- Moved by hand, this piece puts one of two filters under a camera port, or shuts the port against light.
- Datum: the port's axis, and the floor of the channel that it runs in.
- Channel: 58.3 wide, 16.3 high, 80 long, open at both ends.
- Port: 46 mm bore below, 52 mm bore above.
- Filters: two, in rings 50 across and 5 thick, bonded in.
- In the channel's rear wall, on the port's axis: a sprung 2.5 mm ball, 6 N, at height 11.5, and a 4 mm pin at height 4.5 that reaches about 2 mm into the channel: a set screw, put in from behind once this piece is in the channel.
- Three positions that can be felt; it must not come out by accident.
- Dusty room, used daily. 12 a year.

Three positions in line suit a flat bar: a filter at each end and solid metal in the middle. I mill it from 6061 at 180 × 58 × 16 mm, which leaves 0.3 mm of play in width and height. Anodising keeps it from galling in the aluminium channel.

The filters sit 60 mm either side of the middle, in pockets 50.2 mm across and 5.5 mm deep over 46 mm holes, so the full port stays clear and each ring rests on a ledge. Between the pockets almost 70 mm is solid, which covers the 46 mm bore by 12 mm on each side.

The rear edge does the rest. Three conical dimples, 60 mm apart, catch the ball. Below them a groove 124 mm long runs over the 4 mm pin, and its ends stop the bar at exactly 60 mm each way. In the middle position 50 mm stands out on both sides for the fingers.

The model, in build123d:

```python
"""Filter slide. A filter at each end; the blank middle shuts the port."""

from build123d import *

PORT_D = 46
SLIDE = (180, 58, 16)
SLIDE_R = 3
SLIDE_STEP = 60
SLIDE_POCKET = (50.2, 5.5)
STOP_D = 4
STOP_Z = 4.5
STOP_GROOVE = (4.4, 2.5)
DETENT_Z = 11.5
DETENT_DEEP = 1.2
X = Vector(1, 0, 0)
Y = Vector(0, 1, 0)
HANGING = (Align.CENTER, Align.CENTER, Align.MAX)


def at(point, up, across=None):
    return Plane(Vector(point), x_dir=across, z_dir=up).location


long, wide, thick = SLIDE
with BuildPart() as piece:
    with BuildSketch():
        RectangleRounded(long, wide, SLIDE_R)
    extrude(amount=thick)
    with Locations(*((x, 0, thick) for x in (-SLIDE_STEP, SLIDE_STEP))):
        CounterBoreHole(PORT_D / 2, SLIDE_POCKET[0] / 2, SLIDE_POCKET[1])
    with BuildSketch(Plane(at((0, wide / 2, STOP_Z), Y, X))):
        SlotOverall(2 * SLIDE_STEP + STOP_D, STOP_GROOVE[0])
    extrude(amount=-STOP_GROOVE[1], mode=Mode.SUBTRACT)
    with Locations(*(at((x, wide / 2, DETENT_Z), Y) for x in (-SLIDE_STEP, 0, SLIDE_STEP))):
        Cone(0, DETENT_DEEP, DETENT_DEEP, align=HANGING, mode=Mode.SUBTRACT)

result = piece.part
```
